- 1,500 a year, one per prosthetic foot: the spring that softens landing.
- Datum: leg axis x = 0, heel +x, ground under the ball z = 0.
- Front: bolted up against a flat that slopes 22.5° through x = −82, z = 21.6, by two M5 bolts at y = ±11 with 15 mm washers. The flat runs straight back to x = −34.
- Rear: rests on a rubber cushion at x = 27, z = 16.5. The cover's heel wall, at x = 50, can be slotted to hold the tip.
- Above: screw heads reach down to z = 39.6 near x = 0, and another spring's end to z = 47 at x = 46. A rubber wedge of 80 Shore A, 36 mm wide, fills the space over the spring from x = −42 to −17 and shares the load.
- 1,230 N at x = 27, 15° to the leg, for 2 million steps; 3,098 N once. The heel must give at least 10 mm.
- Wet, −20 to 50 °C.

Travel of 10 mm in so little height needs a thin, strong spring, so the leaf is carbon and epoxy, cured in matched dies and jig-drilled for its bolts.

It follows the sloping flat to x = −57, then arches down on a 45 mm radius to the heel. Under load the leaf levers on the flat at that point, which shortens the free length. There, 1,230 N × 78 mm over 43 × 4.6² / 6 mm³ gives 630 N/mm², against 725 allowed, before the wedge takes any share.

The single 3,098 N would bring the leaf alone to 1,590 N/mm², and the laminate breaks at 1,450, so for this load the leaf needs the wedge. The wedge must take about 800 N, some 27 mm behind that point, which is 0.9 N/mm² on its 25 × 36 mm. Its rubber, with a modulus of about 9 N/mm², gives that when squeezed by a tenth, or 0.9 mm of the 9 mm there. The leaf would bend 2 mm toward it before breaking, so with the wedge in place it holds.

Bending falls off toward the heel, so the thickness drops from 4.6 to 3.2 mm. The underside is curved to 50 mm radius at the heel and rolls on its cushion. At x = 0 the leaf's top lies about 14 mm below the screw heads, room for its travel.

The tip turns up at 24° and ends at x = 52.6, 2.6 mm inside the heel wall, where the cover snaps over it.

The model, in FreeCAD:

```python
"""Heel leaf."""

import math
import FreeCAD as App
import Part
from FreeCAD import Vector

TONGUE_SLOPE = 20
TONGUE_T = 11
HOLE_X = -34.5
HOLE_Z = 60
EDGE_DRAFT = 1
KEEL_Z, KEEL_SLOPE = 57, 22.5
SEAT_R = 50
KEEL_ROOT_T = 5.8
ROOT_TAPER = 2
JOINT_X, BOLT_Y = -82, 11  # middle of the face where the leaves are bolted
LEAF_T, LEAF_HEEL_T = 4.6, 3.2  # of the heel leaf, from the bolts to its arch, and under the heel
ARCH_X, ARCH_R, LEAF_HEEL_R, LEAF_CURL = -42, 45, 50, 24
HEEL_SEAT_X, HEEL_SEAT_Z, LEAF_TIP_X = 27, 16.5, 53
LEAF_FRONT_X = JOINT_X - 9
LEAF_PLAN = [(LEAF_TIP_X, 16, 14), (HEEL_SEAT_X, 20, 60), (ARCH_X, 22, 200), (LEAF_FRONT_X, 22, 5)]
M5_CLEAR = 5.3


def sin(degrees):
    return math.sin(math.radians(degrees))


def cos(degrees):
    return math.cos(math.radians(degrees))


def tan(degrees):
    return math.tan(math.radians(degrees))


def sloped(x, z, degrees):
    """A plane through (x, 0, z) that rises toward the heel."""
    return App.Placement(Vector(x, 0, z), App.Rotation(Vector(0, 1, 0), -degrees))


FLOOR = sloped(HOLE_X, HOLE_Z, TONGUE_SLOPE)  # a slope on the fitting above, from which the place of the flat is worked out
SEAT = FLOOR.multVec(Vector(0, 0, -TONGUE_T))  # the underside of that fitting curves down to the slope through this point
SEAT_KNEE_X = SEAT.x + (KEEL_Z - SEAT.z) / tan(TONGUE_SLOPE)
SEAT_BEND_X = SEAT_KNEE_X + SEAT_R * tan(TONGUE_SLOPE / 2)  # where the fitting and the upper spring, which is clamped under it, leave the level
SHANK_SLOPE = KEEL_SLOPE + ROOT_TAPER
SHANK = sloped(SEAT_BEND_X - SEAT_R * tan(SHANK_SLOPE / 2), KEEL_Z, SHANK_SLOPE)  # the upper spring's top face, ahead of where it is clamped
ROOT = SHANK.multVec(Vector(-SEAT_R * tan(SHANK_SLOPE / 2), 0, -KEEL_ROOT_T))  # a point on the line of the upper spring's underside, the flat that the heel leaf is bolted to
JOINT = sloped(JOINT_X, ROOT.z + (JOINT_X - ROOT.x) * tan(KEEL_SLOPE), KEEL_SLOPE)


def meet(a, slope_a, b, slope_b):
    """Where two lines of the side view cross, each given by a point (x, z) and its slope in degrees."""
    x = (b[1] - a[1] + a[0] * tan(slope_a) - b[0] * tan(slope_b)) / (tan(slope_a) - tan(slope_b))
    return x, a[1] + (x - a[0]) * tan(slope_a)


def on(plane, along=0, up=0):
    point = plane.multVec(Vector(along, 0, up))
    return point.x, point.z


def fair(corners):
    """Straights from corner to corner, each (u, v, radius), joined by arcs."""
    points, edges = [Vector(c[0], c[1], 0) for c in corners], []
    last = points[0]
    for before, corner, after, (_, _, radius) in zip(points, points[1:], points[2:], corners[1:]):
        way_in, way_out = (corner - before).normalize(), (after - corner).normalize()
        half_turn = way_in.getAngle(way_out) / 2
        reach = radius * math.tan(half_turn)
        start, end = corner - way_in * reach, corner + way_out * reach
        assert (start - last).dot(way_in) > 0, corner
        edges.append(Part.LineSegment(last, start).toShape())
        if radius:
            middle = corner + (way_out - way_in).normalize() * (radius / math.cos(half_turn) - radius)
            edges.append(Part.Arc(start, middle, end).toShape())
        last = end
    edges.append(Part.LineSegment(last, points[-1]).toShape())
    return Part.Wire(edges)


def side_line(corners):
    """The corners of a line of the side view from toe to heel, run on past its ends."""
    ends = []
    for a, b in (corners[:2], corners[:-3:-1]):
        a, b = Vector(a[0], a[1], 0), Vector(b[0], b[1], 0)
        end = a + (a - b).normalize() * 30
        ends.append((end.x, end.y, 0))
    return [ends[0], *corners[1:-1], ends[1]]


def plan(corners, inset=0):
    """A symmetric outline from the corners of one side, drawn in by the inset."""
    start = (corners[0][0], 0, 0)
    outline = [start, *corners, *((x, -y, r) for x, y, r in corners[::-1]), start]
    points = [Vector(x, y, 0) for x, y, _ in outline]
    start = (start[0] - inset, 0, 0)
    moved = [start]
    for before, corner, after, (_, _, radius) in zip(points, points[1:], points[2:], outline[1:]):
        way_in, way_out = (corner - before).normalize(), (after - corner).normalize()
        point = corner + (way_out - way_in) * (inset / math.sin(way_in.getAngle(way_out)))
        moved.append((point.x, point.y, radius - inset))
    return fair([*moved, start])


def leaf_line(arch_depth, heel_depth):
    """A side line of the heel leaf, this far under its upper face at the arch and at the heel."""
    arch, radius = Vector(*meet(on(JOINT), KEEL_SLOPE, (ARCH_X, 0), 90), 0), LEAF_HEEL_R - LEAF_HEEL_T + heel_depth
    centre = Vector(HEEL_SEAT_X, HEEL_SEAT_Z + LEAF_HEEL_R, 0)

    def falling(point, r):
        """The slope of the line from a point that touches the heel's curve from below."""
        way = centre - point
        return math.degrees(math.atan2(way.y, way.x) - math.asin(r / way.Length))

    turn = KEEL_SLOPE - falling(arch, LEAF_HEEL_R - LEAF_HEEL_T)
    knee = arch - App.Rotation(Vector(0, 0, 1), KEEL_SLOPE).multVec(Vector(arch_depth * tan(turn / 2), arch_depth, 0))
    tip = (HEEL_SEAT_X + radius * sin(LEAF_CURL), centre.y - radius * cos(LEAF_CURL))
    return side_line([(*on(JOINT, -10, -arch_depth), 0), (knee.x, knee.y, ARCH_R - arch_depth),
                      (*meet((knee.x, knee.y), falling(knee, radius), tip, LEAF_CURL), radius), (*tip, 0)])


def leaf_top():
    return leaf_line(0, 0)


def leaf_under():
    return leaf_line(LEAF_T, LEAF_HEEL_T)


def pair(plane, y):
    return [plane.multVec(Vector(0, side * y, 0)) for side in (-1, 1)]


def laminate(top, under, corners, half=50):
    """A leaf between two side lines, with the dies' draft on its edge."""
    height = KEEL_Z + 5
    upper = plan(corners, height * tan(EDGE_DRAFT)).translated(Vector(0, 0, height))
    block = Part.makeLoft([plan(corners), upper], True, True)
    side = Part.Face(fair([*top, *under[::-1], top[0]]))
    side = side.rotated(Vector(0, 0, 0), Vector(1, 0, 0), 90).translated(Vector(0, -half, 0))
    return block.common(side.extrude(Vector(0, 2 * half, 0))).removeSplitter()


def leaf_holes():
    return [(at, M5_CLEAR) for at in pair(JOINT, BOLT_Y)]


def leaf_as_pressed():
    return laminate(leaf_top(), leaf_under(), LEAF_PLAN)


leaf = leaf_as_pressed()
up = JOINT.Rotation.multVec(Vector(0, 0, 1))
for at, d in leaf_holes():
    leaf = leaf.cut(Part.makeCylinder(d / 2, 2 * LEAF_T, at - up * (1.5 * LEAF_T), up))

result = leaf.removeSplitter()
Part.show(result)
```
